- Job: press a disc spring against the side of a prosthetic elbow and close off the pivot neatly. Sleeves slide over it.
- The spring is 14 mm outside, 7.2 mm inside and 0.9 mm high when fitted. Its raised inner edge faces this part, which must also centre it.
- Datum: the face against the spring. The pivot shaft's end lies 1.7 mm below it, with an M4 thread on the axis.
- That gap shrinks by up to 0.8 mm as friction linings wear. The force is reset from outside.
- Force: 715 N, steady.
- No turning against the shaft.
- Exposed to sweat and rain.
- Two per arm, 120 a year.

A small round part that stays in sight and gets wet suits stainless 303, turned from bar. The spigot and spring seat are cut first, so the spring is centred and pressed squarely.

The spigot is 7 mm across, 0.2 mm under the spring's bore. It is only 0.6 mm high, which leaves 1.1 mm to the shaft. After 0.8 mm of wear 0.3 mm still remains, so the screw always loads the spring and the spigot never meets the shaft.

The disc matches the spring at 14 mm and is 2.5 mm thick. That thickness takes the countersunk M4 head flush. The spring's inner edge presses close around the head, so the 715 N has little lever to bend the cap. A 1 mm chamfer round the outside lets sleeves slide past.

CAD program (FreeCAD, mm):

```python
"""Pivot cap. z = 0 bears on the disc spring, which its spigot centres."""

import FreeCAD as App
import Part
from FreeCAD import Vector

CLEAR = {2.5: 2.9, 3: 3.4, 4: 4.5, 5: 5.3}
COUNTERSUNK = 2.24
SHAFT_SCREW = 4
ELBOW_SPRING = (14, 7.2, 0.8, 0.9)
PIVOT_CAP_D, PIVOT_CAP_T, SPIGOT_D, SPIGOT_H = 14, 2.5, ELBOW_SPRING[1] - 0.2, 0.6


def rod(d, z0, z1):
    return Part.makeCylinder(d / 2, z1 - z0, Vector(0, 0, z0))


def countersunk(d, depth, above=3):
    """A clearance hole with the seat of an ISO 10642 head at z = 0."""
    head = COUNTERSUNK * d
    seat = (head - CLEAR[d]) / 2
    cone = Part.makeCone(CLEAR[d] / 2, head / 2, seat, Vector(0, 0, -seat))
    return rod(CLEAR[d], -depth, 0).multiFuse([rod(head, 0, above), cone])


def rims(part, *circles):
    """The round edges about the z axis with these (diameter, z)."""
    return [e for e in part.Edges if isinstance(e.Curve, Part.Circle) and any(abs(2 * e.Curve.Radius - d) < 1e-4 and (e.Curve.Center - Vector(0, 0, z)).Length < 1e-4 for d, z in circles)]


cap = rod(PIVOT_CAP_D, 0, PIVOT_CAP_T)
cap = cap.fuse(rod(SPIGOT_D, -SPIGOT_H, 0)).removeSplitter()
cap = cap.makeChamfer(1, rims(cap, (PIVOT_CAP_D, PIVOT_CAP_T)))
screw = countersunk(SHAFT_SCREW, PIVOT_CAP_T + SPIGOT_H)
cap = cap.cut(screw.translated(Vector(0, 0, PIVOT_CAP_T))).removeSplitter()

result = cap
Part.show(result)
```
